An oil damper on a small off-road robot needs its upper end closed and joined to a ball end; there are four to a robot, so 40 a year. Taking the end face of the ball end's shank (6.4 mm across) as datum, an M3 steel stud enters by 4 mm, and the damper's tube ends at 4.8 mm. The tube has an 8 mm bore, a plain lead of 11 mm diameter and 2.4 mm length, then an M12 × 0.75 thread, and is sealed on its end by an 8 × 1 mm O-ring; a spring collar on the same thread begins 18 mm from the datum. The joint carries up to 43 N along its axis, the whole robot on one damper, and must hold oil at about 0.9 MPa in dust and knocks.

The cap has to seal, and to stop the tube at the same depth each time. The O-ring lies in a 10 mm recess 0.8 mm deep, and the tube's end comes to rest on the ledge round it. The 1 mm cord is thus squeezed by 0.2 mm however hard the cap is tightened.

Beyond the ledge, an 11.25 mm step takes the start of the tube's plain lead, and 6 mm of M12 × 0.75 follow, of which the tube fills 4.8. The outside is a plain 15 mm round, 12 mm long. It leaves 1.5 mm of wall round the thread and ends 6 mm short of the spring collar.

The stud has only 4 mm of thread, so the cap is of 7075-T6. That thread opens into the oil, and thread locker seals it. All the shapes are round, so the cap is turned: outside and stud thread first, then the fine thread from the other end.

The model, in build123d:

```python
"""Damper cap."""

import math
from build123d import *

EDGE = 0.3


def length(steps):
    return round(sum(step[1] for step in steps), 3)


DAMPER_THREAD = 12
DAMPER_PITCH = 0.75
CAP = [(15, 12)]
CAP_BORE = [(3, 4), (10, 0.8), (DAMPER_THREAD - DAMPER_PITCH, 1.2), (DAMPER_THREAD, 6)]  # the body stops on the ledge round an 8 x 1 O-ring


def corners(steps, inside=False, edge=EDGE):
    """(radius, z) along a stepped round. Standing corners and a bore's mouths get a lead-in; a thread relief gets a ramp on its thread's side."""
    way = 1 if inside else -1
    radii = [99 if inside else 0, *(d / 2 for d, _ in steps), 99 if inside else 0]
    points, z = [], 0
    for k, (_, long) in enumerate(steps, 1):
        r = radii[k]
        for end, side in ((z, -1), (z + long, 1)):
            other = radii[k + side]
            drop = way * (other - r)
            in_relief = not inside and r < min(radii[k - 1], radii[k + 1])
            by_relief = not inside and 0 < other < r < radii[k + 2 * side]
            if in_relief and other < radii[k - side]:
                pair = [(r, end - side * 1.5 * (other - r))]
            elif drop > 0 and r > 0 and not by_relief and (not inside or other == 99):
                c = min(edge, drop / 2, long / 4)
                pair = [(r, end - side * c), (r + way * c, end)][::side]
            else:
                pair = [(r, end)]
            points += [p for p in pair if not points or math.dist(p, points[-1]) > 1e-6]
        z += long
    return [(round(r, 4), round(z, 4)) for r, z in points]


def half_section(steps, bore=0, edge=EDGE):
    """Half the section of a turned piece; bore is a diameter, or a list of steps."""
    holes = bore if isinstance(bore, list) else [(bore, length(steps))]
    with BuildSketch(Plane.XZ, mode=Mode.PRIVATE) as sketch:
        Polygon(*corners(steps, False, edge), *corners(holes, True, edge)[::-1], align=None)
    return sketch.sketch


steps = CAP
bore = CAP_BORE
edge = EDGE

with BuildPart() as part:
    revolve(half_section(steps, bore, edge), Axis.Z)

result = part.part
```
